When power fails, a robot's wrist joint is stopped by a pin that rises beside the motor shaft into the path of this part, which then slips between two friction washers at 0.65 N m, or half as much again if friction rises. The motor turns 101 times as fast as the joint, and a joint at rest must not sink more than 1° before it is caught. Heights count from the motor carrier's back: the lower washer's face is at 3.46 mm, the 5.92 mm pin stands 22.3 mm from the axis and rises from 2.8 to 6.0 mm, and a solenoid overhangs from 6 mm up. The washers are 33 mm across, on a 26 mm hub; 1,800 pieces a year.

One degree at the joint is 101° at the motor. Three arms, 120° apart, could let it sink too far; four, at 90°, keep it under 0.9°.

The part is a flat star, laser-cut from C45, hardened against the pin's blows, and ground on both faces, since these are the friction surfaces. It is 1.5 mm thick and so lies between 3.46 and 4.96 mm: the lowered pin clears it by 0.66 mm, the raised one passes it by 1 mm, and the solenoid stays clear.

The body is 34 mm across, just over the washers, and the 26.3 mm bore turns freely on the hub. The arms reach 22 mm from the axis, far enough for a flank to meet the pin near its full width. At 1.5 times the slip torque the pin pushes with 0.98/0.0216 = 45 N, which bends a 5 mm arm to about 33 MPa. Roots are rounded to 1 mm, tips to 0.5 mm.

The model, in build123d:

```python
"""Wrist brake catch. z counts from its lower face, which lies 3.46 mm above the motor carrier's back."""

from dataclasses import dataclass
from math import hypot, pi
from build123d import *

@dataclass(frozen=True)
class Spindle:
    """Diameters of the motor shaft and of all that sits behind the motor"""
    name: str
    cable_bore: float
    tube: float
    shaft_bore: float
    collar: float
    collar_pcd: float
    seal_entry: float  # DIN 3760: the small end of the cone that opens the seal's lip
    seal: float
    front: tuple  # bearing: number, bore, outside, width
    back: tuple
    tail: tuple
    inner_seal: tuple  # shaft, outside, width
    brake_seat: float
    clutch: float
    catch: float
    ring_bore: float
    ring_eye: float  # where the code ring's face begins
    ring: float
    pole: float  # width of a pole of the master track, as the reader chip needs it
    track: float  # from the master track in to the nonius track, likewise
    ring_collar: float
    bulk: float  # mass of the small bought parts, against the main spindle's
    pillar_pcd: float
    board: float
    notch_r: float
    notches: int
    plug_r: float
    lead_slot: float
    tie_shift: float
    post: str

    solenoid_r = property(lambda s: s.catch / 2 + 2)
    pin_r = property(lambda s: s.catch / 2 + 0.3)  # an arm's flank meets the pin at its full width
    reader_r = property(lambda s: CODE_PAIRS * s.pole / pi - s.track / 2)  # midway between the two tracks


SMALL = Spindle("Wrist", cable_bore=12, tube=15, shaft_bore=16, collar=30, collar_pcd=24, seal_entry=27.3, seal=37,
                front=(6705, 25, 32, 4), back=(6704, 20, 27, 4), tail=(6702, 15, 21, 4), inner_seal=(18, 24, 3),
                brake_seat=26, clutch=33, catch=44,
                ring_bore=24, ring_eye=20, ring=34, pole=1.5, track=3.6, ring_collar=28, bulk=0.48,  # read by an iC-MU150
                pillar_pcd=53, board=74, notch_r=30.5, notches=6, plug_r=22.5, lead_slot=7, tie_shift=2, post="Short tie post")
CODE_PAIRS = 32
CATCH_THICK = 1.5
CATCH_ARM = 5
CATCH_ARMS = 4
CATCH_PLAY = 0.3
CATCH_CORNER = 0.5
s = SMALL

with BuildPart() as part:
    with BuildSketch() as star:
        Circle(s.clutch / 2 + 0.5)
        with PolarLocations(s.catch / 4, CATCH_ARMS):
            Rectangle(s.catch / 2, CATCH_ARM)
        roots, tips = star.vertices().group_by(lambda corner: round(hypot(corner.X, corner.Y), 1))
        fillet(roots, 2 * CATCH_CORNER)
        fillet(tips, CATCH_CORNER)
        Circle((s.brake_seat + CATCH_PLAY) / 2, mode=Mode.SUBTRACT)
    extrude(amount=CATCH_THICK)

result = part.part
```
